The fixed half of a door hinge is wanted, for a benchtop vacuum oven. It stands upright on the cabinet's flat front plate and carries a pivot at each end.

Take the plate's face and the door's mid-height as datum. The pivot axis is vertical, 12.5 mm in front of the plate. A strip behind the plate has two M6 threads, 127.5 mm above and below mid-height, straight behind the axis.

Two links from the door turn on bushes of 8 mm diameter. An M4 screw clamps each bush hard onto an end of your part and reaches 8.9 mm into it. The links' inner faces are 329.6 mm apart, and 1.5 mm must remain between each link and your part; the upper gap takes a thrust washer.

The door's side passes 20.5 mm from the axis as it swings through 170°. At mid-height a screw head stands 3.1 mm out of that side.

The door weighs about 4.5 kg, with its centre 190 mm from the axis. Its springs pull each pivot forward with up to 42 N. The hinge is in plain view and gets wiped with alcohol. Quantity: 800 a year.

Both pivots have to lie on one line, parallel to the plate. One solid bar with a thread in each end gives that without any adjustment.

I use bright square bar of 19 mm in mild steel. The axis lies 12.5 mm from the plate, and a bush of 4 mm radius needs metal up to 16.5 mm; 19 mm covers that. Strength doesn't decide: the door's weight pulls each pivot sideways with about 44 × 190 / 330 = 25 N, and the springs add 42 N forward. The corner furthest from the axis, rounded to 1 mm, reaches √(8.5² + 11.5²) + 1 = 15.3 mm, so the side of the swinging door clears it by 5.2 mm. The screw head passes 20.5 − 3.1 = 17.4 mm from the axis, and clears it by 2.1 mm.

The bar is sawn, then milled to 326.6 mm, which leaves 1.5 mm to each link. The M4 threads are 12 mm deep. Two countersunk M6 screws hold the bar, and their heads lie below its face, in recesses of 14 mm.

It is painted, as plain steel would rust when wiped. Sawing, milling and drilling need no special tools for 800 a year.

The part in CadQuery (millimetres):

```python
"""Hinge bar. z = 0 is its front face, 19 mm in front of the plate, and z points away from the plate; y points up from the door's mid-height."""

import math
import cadquery as cq

SIDES = (-1, 1)
SHEET = 1.2
CLEAR = {3: 3.4, 4: 4.5, 5: 5.5, 6: 6.6}
PITCH = {3: 0.5, 4: 0.7, 5: 0.8, 6: 1}  # ISO 261, coarse
POINT_ANGLE, MOUTH = 140, 0.3  # a drill's point, and the chamfer at the mouth of a thread
RECESS = 8  # the plate's face; like PIVOT_Y, measured backward from the cabinet's front edge
DOOR = 338
DOOR_INSIDE = DOOR / 2 - SHEET
BAR = 19
BAR_SCREW = 127.5
PIVOT_Y = -4.5
BAR_EDGE, BAR_RECESS_D, BAR_RECESS_H, BAR_SINK = 1, 14, 1.5, 12
PIVOT_TAPPED = 12
PIVOT_DRILLED = 15
LINK_T = 3
THRUST_T = 1.5
ARM_AT = DOOR_INSIDE - LINK_T  # from mid-height to a link's inner face
BAR_L = 2 * (ARM_AT - THRUST_T)


def drill_point(d):
    return d / 2 / math.tan(math.radians(POINT_ANGLE / 2))


def tapped_hole(origin, d, core, tapped, drilled):
    """A blind thread with a chamfered mouth; it looks out of the face along y."""
    return (
        cq.Workplane("XY", origin=origin)
        .polyline([
            (0, 0),
            (d / 2 + MOUTH, 0),
            (d / 2, -MOUTH),
            (d / 2, -tapped),
            (core / 2, -tapped),
            (core / 2, -drilled),
            (0, -drilled - drill_point(core)),
        ])
        .close()
        .revolve(360, (0, 0, 0), (0, 1, 0))
    )


screws = [(0, s * BAR_SCREW) for s in SIDES]
pivot = tapped_hole((0, BAR_L / 2, RECESS - BAR - PIVOT_Y), 4, 4 - PITCH[4], PIVOT_TAPPED, PIVOT_DRILLED)

result = (
    cq.Workplane("XY", origin=(0, 0, -BAR))
    .box(BAR, BAR_L, BAR, centered=(True, True, False))
    .edges("|Y")
    .fillet(BAR_EDGE)
    .faces(">Z")
    .workplane(origin=(0, 0, 0))
    .pushPoints(screws)
    .circle(BAR_RECESS_D / 2)
    .cutBlind(-BAR_RECESS_H)
    .faces(">Z")
    .workplane(offset=-BAR_RECESS_H, origin=(0, 0, 0))
    .pushPoints(screws)
    .cskHole(CLEAR[6], BAR_SINK, 90)
    .cut(pivot)
    .cut(pivot.mirror("XZ"))
)
```
